- Closes the gap round the mouth of a small evaporation furnace and keeps its crucible from lifting out.
- Datum: the top of the crucible's lip. The lip is a flat ring, 36.5 mm outside and 22 inside, 1 mm thick.
- Round it stands a thin heat-shield tube, 38 outside with a 0.5 wall, which ends level with the lip's top. Cap and tube come off together when the crucible is changed.
- Vapour leaves through the 22 mm mouth toward a 100 mm wafer about 280 mm away. Nothing may stand in that cone.
- Up to 1,400 °C in ultra-high vacuum; the only load is the crucible's weight.
- 16 a year.

A flat ring of tantalum sheet, 0.5 thick, is enough. Tantalum stands 1,400 °C in vacuum, and being the shield's own kind of metal it can be welded to it. The laser cuts it in one pass.

- Outside it is 38, flush with the shield tube, so the weld runs along a common edge.
- Inside it is 30. That overlaps the lip by (36.5 − 30) / 2 = 3.25 mm all round and holds it down.
- The opening's edge stays 4 mm back from the mouth. The widest ray, from one side of the mouth to the far edge of the wafer, spreads by only (50 + 11) / 280 = 0.22 mm per mm of height, so the cap does not touch the beam.
- Thin sheet also conducts little heat from the hot lip to the outer shield.

The part in CadQuery (millimetres):

```python
"""Shield cap. Closes the shields at the mouth, and holds the crucible's lip down.
z = 0 lies on the lip's top, and -z points out of the mouth, toward the wafer."""

import cadquery as cq

OUTER_SHIELD_D = 38
FOIL = 0.5
CRUCIBLE_D = 24

od = OUTER_SHIELD_D
bore_d = CRUCIBLE_D + 6

result = (
    cq.Workplane("XY")
    .circle(od / 2)
    .circle(bore_d / 2)
    .extrude(-FOIL)
)
```
